An airspeed probe and an air thermometer point forward from the leading edge of a small drone's wing, and this part carries both from inside the wing's nose. Measured from where the probe leaves the leading edge (x toward the wing's middle, y aft), the probe is 3.5 mm across and runs from 105 mm ahead to 34 mm behind, where hoses push on; the thermometer, 4 mm across and 20 mm long, sits at x 33 and stands 7 mm out; the two skins meet at the leading edge round a 6.5 mm hole for the probe, their inside is about 27 mm high at y 24, and an end rib at x −10 has a 4.5 mm key hole at y 16 and a window from y 26 to 69. The probe must come out for replacement without opening the wing, and must bear a 5 N knock at its tip; we need 30 a year.

A bare 3.5 mm tube standing out 105 mm bends easily, so the holder follows it outside the wing: a cone 45 mm long, from 10 mm down to 6 mm across. The lever on the bare tube drops to about 60 mm.

The weakest section is the 6 mm neck that passes the skins. With its 3.8 mm bore it has 17.8 mm³, so 5 N × 105 mm gives 30 MPa even without help from the tube inside. PA12 bears that.

Inside, a solid block 13 mm wide and 24 mm deep fills the nose contour and is bonded to both skins. It leaves 10 mm of probe free for the hoses. An M3 set screw in a threaded insert, in line with the rib's hole at y 16, clamps the probe. Once the screw is loosened and the hoses, which don't pass the bore, are pulled off through the rib's window, the probe can be drawn out forwards; the hoses are pushed onto the new one the same way. The arm to the thermometer is only 10 mm deep, enough for its 4.3 mm bore. Cone, neck and fitted body come out of the powder as one piece.

CAD program (OpenSCAD, mm):

```openscad
// Probe holder. Its origin is where the probe leaves the leading edge.

$fn = 96;

GLUE = 0.1;  // bond line
BOND = 0.3;
SKIN = 0.4;
ROOT_CHORD = 328;
EDGE = 1.4;  // trailing edge
FOIL = [
    [[0, 0], [0.001, 0.02], [0.05, 0.125], [0.5, 0.105], [0.75, 0.0525]],
    [[0, 0], [0.001, -0.021], [0.06, -0.0329], [0.2, -0.028]]
];  // near Clark Y, as Bezier poles: upper, lower
PROBE_X = -441;
PROBE_D = 3.5;
PROBE_NECK = 6;
HOLDER_X = 8;
HOLDER_Y = 24;
PROBE_LOCK_Y = 16;
STUB_X = -408;
STUB_D = 4;

STEPS = 16;  // facets in each tenth of a flank
eps = 0.01;
stub = STUB_X - PROBE_X;

module slab(x0, x1, y0, y1, z0, z1) {
    translate([x0, y0, z0]) cube([x1 - x0, y1 - y0, z1 - z0]);
}

module along_x(d, x0, x1, y = 0, z = 0) {
    translate([x0, y, z]) rotate([0, 90, 0]) cylinder(d = d, h = x1 - x0);
}

module along_y(d, y0, y1, x = 0, z = 0) {
    translate([x, y0, z]) rotate([-90, 0, 0]) cylinder(d = d, h = y1 - y0);
}

function bezier(poles, t) =
    len(poles) == 1 ? poles[0]
    : bezier([for (i = [1:len(poles) - 1]) poles[i - 1] * (1 - t) + poles[i] * t], t);

function unit(v) = v / norm(v);
function span(v) = abs(v.x) + abs(v.y);

// The slope at the end point a, along way, with its size from the parabola through a, b and c.
function end_slope(way, a, b, c) =
    way * span(-3 * a + 4 * b - c) / 2 / span(way);

// The slopes that keep the curvature continuous through the points, by relaxation.
function slopes(p, m, n = 40) =
    n == 0 ? m
    : slopes(p, [for (k = [0:10])
        k == 0 || k == 10 ? m[k]
        : (3 * (p[k + 1] - p[k - 1]) - m[k - 1] - m[k + 1]) / 4], n - 1);

function hermite(a, b, ma, mb, t) =
    a * (1 + 2 * t) * pow(1 - t, 2) + b * t * t * (3 - 2 * t)
    + ma * t * pow(1 - t, 2) - mb * t * t * (1 - t);

// A smooth curve through eleven points, with the given ways at its ends.
function fair(p, first, last) =
    let (
        m0 = end_slope(first, p[0], p[1], p[2]),
        m10 = end_slope(last, p[10], p[9], p[8]),
        m = slopes(p, [for (k = [0:10]) k == 0 ? m0 : k == 10 ? m10 : (p[k + 1] - p[k - 1]) / 2])
    )
    [for (i = [0:10 * STEPS])
        let (k = min(floor(i / STEPS), 9))
        hermite(p[k], p[k + 1], m[k], m[k + 1], i / STEPS - k)];

// The upper (1) or lower (-1) curve of the wing's section, inset from the outside.
function flank(side, inset = 0) =
    let (
        foil = FOIL[side > 0 ? 0 : 1],
        poles = [for (k = [0:len(foil) - 1])
            foil[k] * ROOT_CHORD + [0, k > 1 ? side * EDGE / 2 : 0]],  // the nose keeps its radius
        ways = [for (k = [0:10])
            unit(bezier(poles, k / 10 + 1e-4) - bezier(poles, k / 10 - 1e-4))],
        points = [for (k = [0:10])
            k == 0 ? [inset, 0]
            : bezier(poles, k / 10) + [ways[k].y, -ways[k].x] * side * inset]
    )
    fair(points, ways[0], ways[10]);

// The front of the section.
module foil(inset = 0) {
    upper = flank(1, inset);
    lower = flank(-1, inset);
    polygon(concat(upper, [for (i = [len(lower) - 1:-1:1]) lower[i]]));
}

module centre_body(x0, x1, y1, inset = 0) {
    translate([x0, 0, 0]) rotate([90, 0, 90]) linear_extrude(x1 - x0)
        intersection() {
            foil(inset);
            translate([0, -30]) square([y1, 60]);
        }
}

difference() {
    union() {
        difference() {
            centre_body(-HOLDER_X, stub + 5, HOLDER_Y, SKIN + GLUE);
            slab(5, stub + 6, 10, HOLDER_Y + 1, -30, 30);
        }
        along_y(PROBE_NECK, -1, 6);
        translate([0, -0.4, 0]) rotate([90, 0, 0])
            cylinder(r1 = 5, r2 = PROBE_NECK / 2, h = 45);
    }
    along_y(PROBE_D + BOND, -50, 30);
    along_y(STUB_D + BOND, -5, 30, stub);
    // for the set screw and its insert
    along_x(3.4, -HOLDER_X - eps, 0, PROBE_LOCK_Y);
    along_x(4, -HOLDER_X - eps, 4 - HOLDER_X, PROBE_LOCK_Y);
}
```
